- Joins a servo motor to the outboard bearing of its belt pulley, and moves with both to tension the belt. 300 a year.
- Datum: the floor of the pocket it slides on, at the motor's axis; outward is away from the motor.
- Motor face at -9: pilot 50 mm, 3 long; four M5 screws on a 70 mm circle, at 45°, coming through the plate that holds the pocket. They clamp it.
- Pocket 9 deep.
- Pulley: 32 mm across, ending at +39.
- Bearing: 22 mm outside, from +41 to +48. A cover's floor is at +50.
- The belt runs from +11.5 to +36.5 towards a larger pulley 76 mm away. It must go on without dismantling this part.
- Load: 360 N on the bearing, towards the larger pulley.
- An M4 screw at +4, from the side opposite the larger pulley, draws it away from that pulley.

Motor and outboard bearing must stay in line while both move, so one piece carries them. It is milled from C45, and the pilot's seat and the bearing's seat are bored in line, within 0.03 mm.

The base is 8 mm thick and 44 mm square, with an 8 mm wide arm out to each M5 screw. A square boss reaches 8.7 mm down through the plate. Its corners stand outside the 50 mm pilot circle and centre on the motor; its sides don't need to.

The bearing sits in an 8 mm thick bridge over the pulley. One post holds the bridge, 26 mm towards the larger pulley. There it stands inside the belt's loop, so the belt passes over the bridge and drops into place. A post outside the loop would trap it.

The bearing's 360 N acts 36.5 mm above the base, which is 13 N m. Even a 16 x 13 mm rectangle within the post carries this at 29 MPa.

The model, in CadQuery:

```python
"""Motor slide. It carries the motor and the outboard bearing as one; the pilot's seat and the bearing's are bored in line."""

import math
import cadquery as cq

LEAD_IN = 0.5
FLANGE_T = 17
HOUSING_X, HOUSING_L = FLANGE_T, 399
CELL_X, CELL_T = HOUSING_X + HOUSING_L, 26
HUB_L = 10
THRUST_W = 13
RADIAL_W = 14
SPRING_H = 1.4
SHIM_T = 2
SPRING_SEAT_BASE = 2.6
LOCK_NUT_L = 6.5
SHORT_SPACER_L = 3
SPRING_X = CELL_X + HUB_L + SPRING_SEAT_BASE
REAR_BEARING_X = SPRING_X + SPRING_H + SHIM_T
LOCK_NUT_X = REAR_BEARING_X + THRUST_W
RADIAL_X = LOCK_NUT_X + LOCK_NUT_L + 1
TEETH_L = 27
TEETH_X = RADIAL_X + RADIAL_W + SHORT_SPACER_L
MOTOR_HUB_L = 10
PULLEY_RIM_T = 1.5
MOTOR_PULLEY_X, MOTOR_PULLEY_L = TEETH_X - PULLEY_RIM_T - MOTOR_HUB_L, MOTOR_HUB_L + TEETH_L + 2 * PULLEY_RIM_T
OUTBOARD_D = 22
OUTBOARD_W = 7
STUB_X = MOTOR_PULLEY_X + MOTOR_PULLEY_L
STUB_COLLAR_T = 1.5
PLATE_X, PLATE_T, PLATE_STEP = CELL_X + CELL_T, 26, 8
PULLEY_WAY_D = 34
SLIDE_T = 8
SLIDE_W = 44
SLIDE_ARM = 8
SLIDE_FILLET = 4
SLIDE_DEPTH = 9
SLIDE_X = PLATE_X + PLATE_T - SLIDE_DEPTH
BOSS_L, BOSS_R, PILOT_ROOM = 8.7, 8, 0.5  # the slide's boss passes through the plate, and its corners centre on the motor's pilot
BRIDGE_R, POST_R, POST_OFF = 14.5, 9, 26  # the post stands inside the belt's loop, so the belt goes on over the bridge
BRIDGE_Z, BRIDGE_T = STUB_X + STUB_COLLAR_T - SLIDE_X, OUTBOARD_W + 1
MOTOR_X = PLATE_X + PLATE_STEP
MOTOR_PILOT_D, MOTOR_PILOT_L, MOTOR_PCD = 50, 3, 70
PILOT_SEAT_Z = MOTOR_X + MOTOR_PILOT_L + PILOT_ROOM - SLIDE_X
MOTOR_HOLES = [(x * MOTOR_PCD / 8 ** 0.5, y * MOTOR_PCD / 8 ** 0.5) for x in (-1, 1) for y in (-1, 1)]


def bored(d, depth, lead, z):
    """A flat-bottomed or through hole with a lead-in, up from z."""
    return (
        cq.Workplane("XZ", origin=(0, 0, z))
        .polyline([(0, 0), (d / 2 + lead, 0), (d / 2, lead), (d / 2, depth), (0, depth)])
        .close()
        .revolve(360, (0, 0), (0, 1))
    )


def round_ends(left_r, right_r, length, left_x):
    """Two circles and their tangents: the left one about left_x, the right one `length` along X."""
    lean = math.asin((left_r - right_r) / length)
    a = (left_r * math.sin(lean), left_r * math.cos(lean))
    b = (length + right_r * math.sin(lean), right_r * math.cos(lean))
    return (
        cq.Workplane("XY", origin=(left_x, 0, 0))
        .moveTo(*a)
        .threePointArc((-left_r, 0), (a[0], -a[1]))
        .lineTo(b[0], -b[1])
        .threePointArc((length + right_r, 0), b)
        .close()
    )


def post_outline():
    return round_ends(POST_R, BRIDGE_R, POST_OFF, -POST_OFF)


def on_rim(edge, width):
    centre = edge.Center()
    return abs(max(abs(centre.x), abs(centre.y)) - width / 2) < 0.01


def slide_plate():
    """A square with an arm to each of the motor's screws, and a foot under the post."""
    plate = cq.Workplane("XY").rect(SLIDE_W, SLIDE_W).extrude(SLIDE_T)
    for turn in (45, -45):
        plate = plate.union(cq.Workplane("XY").slot2D(MOTOR_PCD + SLIDE_ARM, SLIDE_ARM, turn).extrude(SLIDE_T))
    plate = plate.union(post_outline().extrude(SLIDE_T))
    return plate.edges("|Z").filter(lambda e: on_rim(e, SLIDE_W)).fillet(SLIDE_FILLET)


boss = cq.Workplane("XY").rect(SLIDE_W, SLIDE_W).extrude(-BOSS_L).edges("|Z").fillet(BOSS_R)
pulley_way = cq.Workplane("XY", origin=(0, 0, -BOSS_L)).circle(PULLEY_WAY_D / 2).extrude(BOSS_L + BRIDGE_Z)
motor_holes = (
    cq.Workplane("XY", origin=(0, 0, -BOSS_L)).pushPoints(MOTOR_HOLES).circle(5 / 2).extrude(BOSS_L + SLIDE_T)
)
side_hole = cq.Workplane("YZ", origin=(0, 0, SLIDE_T / 2)).circle(4 / 2).extrude(SLIDE_W / 2)

result = (
    slide_plate()
    .union(post_outline().extrude(BRIDGE_Z + BRIDGE_T))
    .union(boss)
    .cut(bored(MOTOR_PILOT_D, BOSS_L + PILOT_SEAT_Z, LEAD_IN, -BOSS_L))
    .cut(pulley_way)
    .cut(bored(OUTBOARD_D, BRIDGE_T, LEAD_IN, BRIDGE_Z))
    .cut(motor_holes)
    .cut(side_hole)
)
```
